This is the top plate of a floor robot's lower body. It closes the body and carries a 12.5 kg head on four posts. A lidar looks out just above it, so besides the posts and one cable duct nothing may stand up in its view. 200 a year, indoors, wiped down often.

Datum: middle of the drive axle, y to the rear. The body wall below is an oval, two half circles of 298 radius centred at y -94 and 52. Ten M4 bosses sit 12 inside the rim: on each side at 5 and 45 degrees forward about the front centre, and at 7, 35 and 66 degrees rearward about the rear one. Posts stand at (±248, -148) and (±232, 122), each with three M4 screws on a 16.5 radius, into frame ledges right below. The lidar, 56 square with corners of 18 radius, comes up at (0, -300); its cradle hangs from four M4 screws at (±56, -292 ± 50), and a 1 mm rubber seal between cradle and plate hugs the lidar against dust and spills. A 35 mm cable grommet goes at (-148, -188), with a duct foot held by M3 screws at x -111 and -209. Two M4 cable saddles hang at (10, -222) and (-19, -193).

The plate has to be flush on top and light for its size, 596 x 742 mm. I cut it from 3 mm 5052 aluminium by laser: about 2.9 kg, where steel would be 8.4.

Screw heads settle the thickness. The rim, cradle and saddle screws are countersunk to keep the lidar's view clear. An M4 countersink runs 2.2 mm deep before it meets its hole, so it would go right through a 2 mm sheet. In 3 mm a land is left under it.

The posts' screws pass through 5 mm holes into the ledges, so the plate is only clamped there and the head's weight goes straight down. The lidar gets a round 88 mm opening, which leaves about 12 mm round its corners. The duct's two M3 threads are tapped in the plate itself. The outer edges are chamfered 0.4 mm after cutting, since hands meet them; the program leaves them sharp, so the drawing has to call for it. The whole is powder coated black.

CAD program (CadQuery, mm):

```python
"""Deck. The origin lies on the floor under the middle of the drive axle, z points up, and the plate's underside is at z = 427."""

import math

import cadquery as cq


def grid(centre, across, along):
    x, y = centre
    return [(x + i * across / 2, y + j * along / 2) for i in (1, -1) for j in ((1, -1) if along else (0,))]


def ring(centre, radius, count, start=0):
    x, y = centre
    angles = [math.radians(start + k * 360 / count) for k in range(count)]
    return [(x + radius * math.cos(a), y + radius * math.sin(a)) for a in angles]


def rim(centre_y, radius, angles):
    """Places on both sides of an upright round wall."""
    return [
        (s * radius * math.cos(math.radians(a)), centre_y + radius * math.sin(math.radians(a)))
        for a in angles
        for s in (1, -1)
    ]


CLEAR = {3: 3.4, 4: 4.5, 5: 5.5, 6: 6.6, 8: 9, 10: 10.2}  # ISO 273 clearance holes, but a closer one for M10
BODY_R = 298
NOSE_Y = -94
TAIL_Y = 52
SHELL_TOP = 427
DECK_T = 3
DECK_Z = SHELL_TOP + DECK_T
RIM_IN = 12
FRONT_BOSSES = rim(NOSE_Y, BODY_R - RIM_IN, (-45, -5))
SIDE_BOSSES = rim(TAIL_Y, BODY_R - RIM_IN, (7, 35))
TAIL_BOSSES = rim(TAIL_Y, BODY_R - RIM_IN, [66])
DECK_SCREWS = FRONT_BOSSES + SIDE_BOSSES + TAIL_BOSSES
LIDAR_Y = -300
LIDAR_WELL = 88
CRADLE_AT = (0, LIDAR_Y + 8)
CRADLE_SIZE = (132, 120)
CRADLE_SCREWS = grid(CRADLE_AT, CRADLE_SIZE[0] - 20, CRADLE_SIZE[1] - 20)
SADDLE_SCREWS = [(10, -222), (-19, -193)]
POST_CIRCLE = 16.5
POSTS = [(s * x, y) for x, y in ((248, -148), (232, 122)) for s in (1, -1)]
POST_SCREWS = [p for post in POSTS for p in ring(post, POST_CIRCLE, 3, 90)]
DUCT_AT = (-160, -188)
DUCT_PORT_D = 35
DUCT_PORT = (DUCT_AT[0] + 12, DUCT_AT[1])
DUCT_SCREWS = grid(DUCT_AT, 98, 0)


# The plan of body and head: two half circles with straight sides.
deck = (
    cq.Workplane("XY", origin=(0, (NOSE_Y + TAIL_Y) / 2, SHELL_TOP))
    .slot2D(TAIL_Y - NOSE_Y + 2 * BODY_R, 2 * BODY_R, 90)
    .extrude(DECK_T)
)

deck = (
    deck.faces(">Z")
    .workplane(origin=(0, 0, DECK_Z))
    .pushPoints([(0, LIDAR_Y)])
    .hole(LIDAR_WELL)
    .pushPoints([DUCT_PORT])
    .hole(DUCT_PORT_D)
    # Seats of ISO 10642 screws.
    .pushPoints(DECK_SCREWS + CRADLE_SCREWS + SADDLE_SCREWS)
    .cskHole(CLEAR[4], 2 * 1.12 * 4, 90)
    .pushPoints(POST_SCREWS)
    .hole(5)
    .pushPoints(DUCT_SCREWS)
    .hole(3)
)

result = deck
```
